One block must carry propeller shaft, rudder stock and tail-plane spars in a glider's flooded tail. Two a year. Datum: its fore face, on the shaft's axis; distances run aft.

- Fore face: bolted to a plate with M5 clearance holes at ±15 mm across, ±41 mm up and down.
- Shaft bearings: 10 x 19 x 5 flush with the fore face, 10 x 26 x 8 flush with the rear face at 128 mm.
- Rudder stock: 12 mm, vertical, at 42 mm, in flanged bushes 16 mm outside, 8 mm long, flange 1 mm. Between them, 25.1 to 37.4 mm below the axis, an 11.3 mm crank and a 1 mm washer swing ±60° from straight out to port, on a 30 mm reach that ends in a 6 mm radius. The crank's link runs forward outside the block, and at 60° passes 26 mm to port of the axis.
- Spars: 10 mm, crosswise at 64 and 98 mm, 17 mm above the axis.
- Rear face: a cap with M4 screws at ±17, ±16 mm.

The fairing leaves a radius of 58 mm at 52 mm and 40 mm at 128 mm. Thrust up to 10 N, rudder torque 3.5 N m. Sea water.

Shaft, stock and spars must stay true to each other, so I mill them into one piece of 6061-T6 and anodise it. Bolted brackets would need aligning on every vehicle.

The body is 48 mm wide and reaches from 27 mm above the axis to 24 below. Its rear corners then lie 36 mm out, inside the fairing's 40. A 12 mm flange, 96 mm high, takes the plate's screws. The upper two threads go right through it; the lower two are blind, in the lug.

A 14.5 mm slot, open to the rear, separates body and lug. It holds crank, washer and two bush flanges, 14.3 mm in all. At 60° the crank's tip reaches 27 mm forward, and the slot's root is 30 mm away, or nearly 28 in its rounded corner.

One 19 mm bore runs through for the shaft, opened to 26 mm at the rear. The spar holes pass 2.5 mm above it, the thinnest wall in the block. An M4 set screw from above holds each spar.

The model, in OpenSCAD:

```openscad
// Tail block. It carries the propeller shaft, the rudder stock and the tail planes' spars.
//
// x runs forward, y to port and z up from the shaft's axis. The fore face lies at x = -548, the rear face at x = -676.

$fn = 96;
eps = 0.01;

LEAD_IN = 0.5;  // chamfer on seats
PITCH = [[3, 0.5], [4, 0.7], [5, 0.8], [6, 1], [8, 1.25]];  // ISO 261, coarse

// rotations that turn +z to each way
UP = [0, 0, 0];
DOWN = [180, 0, 0];
FORE = [0, 90, 0];
AFT = [0, -90, 0];
PORT = [-90, 0, 0];

function corners(half_x, half_y) = [for (i = [-1, 1], j = [-1, 1]) [i * half_x, j * half_y]];

THRUST_X = -540;
THRUST_T = 8;
STOCK_X = -590;
BOX_Z = -24;
BUSH_D = 16;
BUSH_L = 8;
PLANE_Z = 17;
SPARS_X = [-612, -646];
SPAR_D = 10;
BLOCK_X = THRUST_X - THRUST_T;
BLOCK_END = -676;
BLOCK_W = 48;
BLOCK_FLANGE = 12;
BLOCK_TOP = 27;
BLOCK_HALF = 48;
BLOCK_SLOT_Z = -38.5;
BLOCK_SCREWS = corners(15, 41);
TAIL_CAP_SCREWS = corners(17, 16);
FORE_BEARING = [10, 19, 5];  // 6800, ceramic
AFT_BEARING = [10, 26, 8];   // 6000, ceramic

web = BLOCK_X - BLOCK_FLANGE;
lug = STOCK_X - 13;

module drill(mouths, way, d, depth) {
    for (mouth = mouths)
        translate(mouth) rotate(way)
            translate([0, 0, -eps]) cylinder(h = depth + eps, d = d);
}

module sink(mouths, way, d, across) {
    for (mouth = mouths)
        translate(mouth) rotate(way)
            translate([0, 0, -eps])
                cylinder(h = (across - d) / 2 + 2 * eps, r1 = across / 2 + eps, r2 = d / 2 - eps);
}

// A hole that fits something, with its lead-in.
module seat(mouths, way, d, depth) {
    drill(mouths, way, d, depth);
    sink(mouths, way, d, d + 2 * LEAD_IN);
}

module tap_blind(mouths, way, size, length) {
    pitch = lookup(size, PITCH);
    drill(mouths, way, size, length);
    drill(mouths, way, size - pitch, length + 3 * pitch);
}

module outline() {
    // rounds the inner corners at the web
    offset(r = -5.5) offset(delta = 5.5)
        polygon([
            [BLOCK_X, BLOCK_HALF], [web, BLOCK_HALF],
            [web, BLOCK_TOP], [BLOCK_END, BLOCK_TOP],
            [BLOCK_END, BOX_Z], [web, BOX_Z],
            [web, BLOCK_SLOT_Z], [lug, BLOCK_SLOT_Z],
            [lug, -BLOCK_HALF], [BLOCK_X, -BLOCK_HALF]
        ]);
}

difference() {
    rotate([90, 0, 0]) linear_extrude(height = BLOCK_W, center = true) outline();

    seat([[BLOCK_X, 0, 0]], AFT, FORE_BEARING[1], BLOCK_X - BLOCK_END + eps);
    seat([[BLOCK_END, 0, 0]], FORE, AFT_BEARING[1], AFT_BEARING[2]);
    tap_blind([for (s = BLOCK_SCREWS) if (s[1] < 0) [BLOCK_X, s[0], s[1]]], AFT, 5, 9);
    drill([for (s = BLOCK_SCREWS) if (s[1] > 0) [BLOCK_X, s[0], s[1]]], AFT, 5, BLOCK_FLANGE + eps);  // tapped through the flange
    tap_blind([for (s = TAIL_CAP_SCREWS) [BLOCK_END, s[0], s[1]]], FORE, 4, 10);
    seat([[STOCK_X, 0, -BLOCK_HALF]], UP, BUSH_D, BLOCK_HALF + BOX_Z + BUSH_L + 2);
    seat([for (x = SPARS_X) [x, -BLOCK_W / 2, PLANE_Z]], PORT, SPAR_D, BLOCK_W + eps);
    drill([for (x = SPARS_X) [x, 0, BLOCK_TOP]], DOWN, 4, BLOCK_TOP - PLANE_Z);
}
```
